The floor brush of a robot vacuum is driven from a motor lying beside it. An idler has to bridge the distance between the first reduction and the brush's own gear.

Take one inner wall of the gear case, at height 1.6 mm, as the reference; the other is at 12.2. The idler turns on a fixed 2 mm steel pin between them. Round the pin, the reference wall has a land 3.2 mm across and then a groove 0.5 mm deep, out to 6.1 mm. On one side, 15.4 mm away, a nylon pinion drives it: module 0.7, 12 teeth, shift +0.3, teeth from 5.3 to 11.8. Directly opposite, 18.9 mm away, it drives a nylon gear: module 0.7, 22 teeth, shift +0.3, teeth from 5.8 to 11.6. The pinion shares its hub with a nylon wheel, 24.7 mm across its tips, from 2.3 to 5.3. The pressure angle is 20 degrees.

The brush turns at 1,200 rpm with 0.06 N m; a jam can raise that to 0.2 N m before the drive is cut. The case is greased and closed. We need 60,000 a year.

Both centre distances ask for the same wheel: 32 teeth of module 0.7, shifted −0.3. I mould it in acetal, which slides well on a steel pin and pairs with the nylon on both sides.

In a jam each mesh carries 0.2/0.0077 = 26 N. The idler's teeth are loaded on both flanks in every turn, so I use the driven gear's full width of 5.8 mm; the stress is about 26/(5.8 x 0.7 x 0.33) = 19 MPa.

The two mesh forces add up on the pin to 52 N. Hubs run out to 0.15 mm from each wall, so the 2.1 mm bore is 10.3 mm long and sees 52/(2 x 10.3) = 2.5 MPa on average. The teeth's middle lies 8.7 − 6.9 = 1.8 mm above the bore's, about a sixth of its length, so the pressure at the upper end is twice that, 5 MPa. Acetal bears this for as long as a jam lasts.

A solid disc of this width would sink and pull the teeth out of round. Between a 1.8 mm rim and the hub there is only a 2.2 mm web, at the lower face. The lower hub is 5.6 mm across, to leave room for the gate outside its thrust face. It can't grow: the wheel on the pinion's hub passes it at 15.4 − 12.35 − 2.8 = 0.25 mm.

The model, in FreeCAD:

```python
"""Idler gear."""

import math
import FreeCAD as App
import Part
from FreeCAD import Vector

THIN = 1.6
DRAFT = 1
ROLLER_STAGES = [(0.5, 12, 48), (0.7, 12, 32), (0.7, 32, 22)]  # 7.3 to 1, through an idler
SHIFT = 0.3
BACKLASH = 0.05
PIN_D = 2
GEAR_HUB = 5.6
CASE_H = 14.5
TRAIN_H = 12.2


def sin(angle):
    return math.sin(math.radians(angle))


def cos(angle):
    return math.cos(math.radians(angle))


def tan(angle):
    return math.tan(math.radians(angle))


def polar(radius, angle):
    return Vector(radius * cos(angle), radius * sin(angle), 0)


def teeth(module, count, shift):
    """Involute teeth, 20 degrees; a tooth points along +x."""
    pitch = module * count / 2
    base, tip, root = pitch * cos(20), pitch + module * (1 + shift), pitch - module * (1.25 - shift)
    foot = max(base, root)

    def half(radius):
        roll = math.acos(base / radius)
        thick = module * (math.pi / 2 + 2 * shift * tan(20)) - BACKLASH
        return math.degrees(thick / 2 / pitch + tan(20) - math.radians(20) - math.tan(roll) + roll)

    edges = []
    for k in range(count):
        at = k * 360 / count
        rising, falling = ([polar(r, at + side * half(r)) for r in (foot, (foot + tip) / 2, tip)] for side in (-1, 1))
        gap = [falling[0], polar(root, at + half(foot)), polar(root, at + 360 / count - half(foot)), polar(foot, at + 360 / count - half(foot))]
        gap = gap if foot - root > 0.05 else [gap[0], gap[3]]
        edges += [Part.Arc(*rising).toShape(), Part.LineSegment(rising[2], falling[2]).toShape(), Part.Arc(*falling[::-1]).toShape()]
        edges += [Part.LineSegment(a, b).toShape() for a, b in zip(gap, gap[1:])]
    return Part.Face(Part.Wire(edges))


def cone(diameter, z0, z1, taper=DRAFT):
    """A disc at height z0, extruded to z1; it narrows on the way by the draft."""
    height = abs(z1 - z0)
    return Part.makeCone(diameter / 2, diameter / 2 - height * tan(taper), height, Vector(0, 0, z0), Vector(0, 0, z1 - z0))


def webbed(module, count, shift, low, high, hub):
    """Teeth on a rim, with a web at the lower face."""
    rim = teeth(module, count, shift)
    rim.translate(Vector(0, 0, low))
    rim = rim.extrude(Vector(0, 0, high - low))
    # the hub widens towards the web
    pocket = cone(module * (count - 2.5 + 2 * shift) - 3.6, high, low + 2.2).cut(cone(hub, high, low + 2.2, -DRAFT))
    return rim.cut(pocket)


gear = webbed(ROLLER_STAGES[1][0], ROLLER_STAGES[1][2], -SHIFT, 5.8, TRAIN_H - 0.6, 5.2)
gear = gear.fuse(cone(GEAR_HUB, 6, THIN + 0.15))
gear = gear.fuse(cone(4.4, 6, TRAIN_H - 0.15))
# Only cored holes over 3 mm across and 5 mm long have draft, so this gear's bore has none
gear = gear.cut(Part.makeCylinder((PIN_D + 0.1) / 2, CASE_H))

result = gear.removeSplitter()
Part.show(result)
```
